In a blower's exhaust bay, a jet of up to 30 m/s strikes a sound-absorbing pad. This part holds the pad and shields its edges. Datum: the right wall's inner face, at the height of the rear window's centre; distances run away from that wall.

- The pad is 10 mm foam with 1 mm fleece. A perforated plate will be welded over it.
- The jet, 73 mm across, is centred 50 mm from the wall and 1 mm up. Its pipe ends 54 mm from the rear wall.
- The part enters through a rear window 154 mm wide and 188 mm high, which starts 64 mm from the wall, and then slides sideways to the wall. A foot welded to its back carries it.
- A round socket, 20 mm across with a 24 mm flange, stands behind it, 18 mm from the wall and 45 mm up. Its body just reaches the part, and its solder tails stand 5 mm farther out.
- Jet force about 5 N.
- 600 a year.

The window sets the outline. At 146 x 180 mm the tray passes with 4 mm on every side, and once it has slid to the wall it covers the whole jet.

It is a shallow pan of 1.2 mm DC01, laser cut and folded up on three sides. The fourth side, toward the wall, stays open: the faced foam slides in there after the perforated plate has been welded on, and the cabinet's wall then covers the foam's edge. The tray stops 1.5 mm short of that wall.

The folded sides are 12.2 mm high outside. That leaves 11 mm above the floor, exactly the foam and its fleece, so the plate lies on the rims and holds the pad without crushing it.

A notch 28 mm wide, round at its inner end and open toward the wall, clears the socket's body by 4 mm. The force is only 5 N, so thin sheet is enough.

The model, in build123d:

```python
"""Lining tray. x = 0 is its open end, 1.5 mm short of the right wall, and x runs toward that wall; y runs up from the window's centre; the back lies on z = 0, with the rims toward +z."""

from build123d import *

WALL = 2  # thickness of the cabinet's wall
CORNER_GAP = 0.2  # between the flanges of a pan
WIDTH = 360
SIDE = WIDTH / 2
INSIDE = SIDE - WALL
CASE_T = 1.2
FRAME_Z = 141
REMOTE_AT = (160, 186)
LINING_T = 10
TRAY = (146, 180)
TRAY_GAP = 1.5
FACING_T = 1
TRAY_Y, TRAY_DEPTH = INSIDE - TRAY_GAP, CASE_T + LINING_T + FACING_T
SOCKET_NOTCH = 28
SOCKET_NOTCH_AT = (REMOTE_AT[0] - TRAY_Y, REMOTE_AT[1] - FRAME_Z)


def span(u0, u1, v0, v1, mode=Mode.ADD):
    """A rectangle in the open sketch, by its edges."""
    with Locations(((u0 + u1) / 2, (v0 + v1) / 2)):
        Rectangle(abs(u1 - u0), abs(v1 - v0), mode=mode)


def folded(path, t, radii=None):
    """The section of a bent sheet. The path runs along one face, with the metal on its left; radii are the inside ones."""
    face = [Vector(p) for p in path]
    normals = [Vector(a.Y - b.Y, b.X - a.X).normalized() for a, b in zip(face, face[1:])]
    mitres = [normals[0], *((a + b) / (1 + a.dot(b)) for a, b in zip(normals, normals[1:])), normals[-1]]
    back = [p + m * t for p, m in zip(face, mitres)]
    with BuildSketch() as section:
        Polygon(*face, *back[::-1], align=None)
        for k, r in enumerate(radii or [t] * (len(path) - 2), 1):
            inner, outer = (back, face) if normals[k - 1].cross(normals[k]).Z > 0 else (face, back)
            fillet(section.vertices().sort_by_distance(inner[k])[0], r)
            fillet(section.vertices().sort_by_distance(outer[k])[0], r + t)
    return section.sketch


def channel(width, height, t, r=None):
    """A U section by its outside sizes, standing on its base."""
    return folded([(-width / 2, height), (-width / 2, 0), (width / 2, 0), (width / 2, height)], t, [r or t] * 2)


def pan(length, width, height, t):
    """A tray with four folded walls; those along x cover the ends of the others."""
    with BuildPart() as tray:
        with BuildSketch(Plane.XZ):
            add(channel(length, height, t))
        extrude(amount=width / 2 - 2 * t, both=True)
        with BuildSketch(Plane.YZ):
            add(channel(width, height, t))
        extrude(amount=length / 2 - 2 * t, both=True)
        with BuildSketch(Plane.XY.offset(2 * t)):
            with GridLocations(0, width - t, 1, 2):
                Rectangle(length, t)
            with GridLocations(length - t, 0, 2, 1):
                Rectangle(t, width - 2 * (t + CORNER_GAP))
        extrude(amount=height - 2 * t)
    return tray.part


def socket_notch(set_back=0):
    """Room for the remote socket's tails, open toward the right wall."""
    (u, v), half = SOCKET_NOTCH_AT, SOCKET_NOTCH / 2 + set_back
    with BuildSketch() as notch:
        span(u - half, TRAY_GAP, v - half, v + half)
        fillet(notch.vertices().group_by(Axis.X)[0], half - 1)
    return notch.sketch


with BuildPart() as tray:
    add(pan(2 * TRAY[0], TRAY[1], TRAY_DEPTH, CASE_T))
    split(bisect_by=Plane.YZ, keep=Keep.BOTTOM)
    extrude(socket_notch(), CASE_T, mode=Mode.SUBTRACT)

result = tray.part
```
